The fabric blankets on a probe's top and underside need something to hold their hems down on the frame, along each of the body's eight sides.

A hem is 2 mm thick and 356 mm long. It lies on a ring with two M3 threads, 8 mm deep and 330 mm apart. On the underside the ring is flat; on the top it has open pockets, and carries the hem only on ribs 10 mm wide, one at each thread and one midway. From the line through those threads, the hem stays flat for 5.3 mm toward the craft's middle and then turns up. Instruments begin 9 mm outward of the line.

The fabric pulls only lightly, and its side seams are sewn to the next piece. The blankets come off for service. It sees full sunlight in vacuum. Yearly need: 48.

Two bare screws would pull through the fabric, so a strip spreads their grip. I cut it from 1.5 mm 5052 sheet by laser, with no bends.

It is 350 mm long, so the hem shows 3 mm at each end. Across, it reaches 5 mm inward of the screw line, where the hem is still flat, and 7 mm outward, clear of the instruments. Corners have a 3 mm radius, so they don't cut the cloth. One hole is round, 3.4 mm; the other is a slot, 3.4 mm wide and 6 mm long, along the strip. In each, an M3 x 10 screw passes strip and hem and enters the ring by 6.5 mm.

The strip clamps only near its screws, firmly at the round hole and lightly at the slot. In the middle of the 330 mm span, one newton lifts it about 3 mm. I accept that, since the seams hold the fabric sideways and the pull is light. A stiffer section would stand higher beside the instruments. It is painted black.

The slot gives the strip room to grow in the sun. In full sunlight near the Earth it reaches about 120 °C, some 100 K over the ring, and grows by 330 x 0.000024 x 100 = 0.8 mm between its screws. Two round holes would give way by 0.4 mm, and the rest would bow the middle up by about 7 mm. The slot leaves its 3 mm screw (6 - 3) / 2 = 1.5 mm each way, which takes the growth and 0.7 mm more, for holes and screws that stand off centre. The screw in it is tightened only lightly and held by locking compound, so that the strip can slide.

The model, in build123d:

```python
"""Blanket batten."""

from build123d import *

RIB_Y = 165
UP = (0, 0, 1)
CUT = Mode.SUBTRACT


def facing(spot, way):
    return Location(Plane(origin=spot, z_dir=way))


def outline(corners, radius=0, plane=Plane.XY):
    with BuildSketch(plane) as sketch:
        Polygon(*corners, align=None)
        if radius:
            fillet(sketch.vertices(), radius)
    return sketch.sketch


def oblong(xs, ys, radius=0, plane=Plane.XY):
    return outline([(xs[0], ys[0]), (xs[1], ys[0]), (xs[1], ys[1]), (xs[0], ys[1])], radius, plane)


def drilled(spots, way, d, depth):
    """Plain holes in a face that looks along way."""
    with Locations(*[facing(spot, way) for spot in spots]):
        Cylinder(d / 2, depth, align=(Align.CENTER, Align.CENTER, Align.MAX), mode=CUT)


with BuildPart() as p:
    extrude(oblong((-5, 7), (-RIB_Y - 10, RIB_Y + 10), 3), 1.5)
    drilled([(0, -RIB_Y, 1.5)], UP, 3.4, 1.5)
    extrude(oblong((-1.7, 1.7), (RIB_Y - 3, RIB_Y + 3), 1.69), 1.5, mode=CUT)  # the strip slides here as it grows in the sun

result = p.part
```
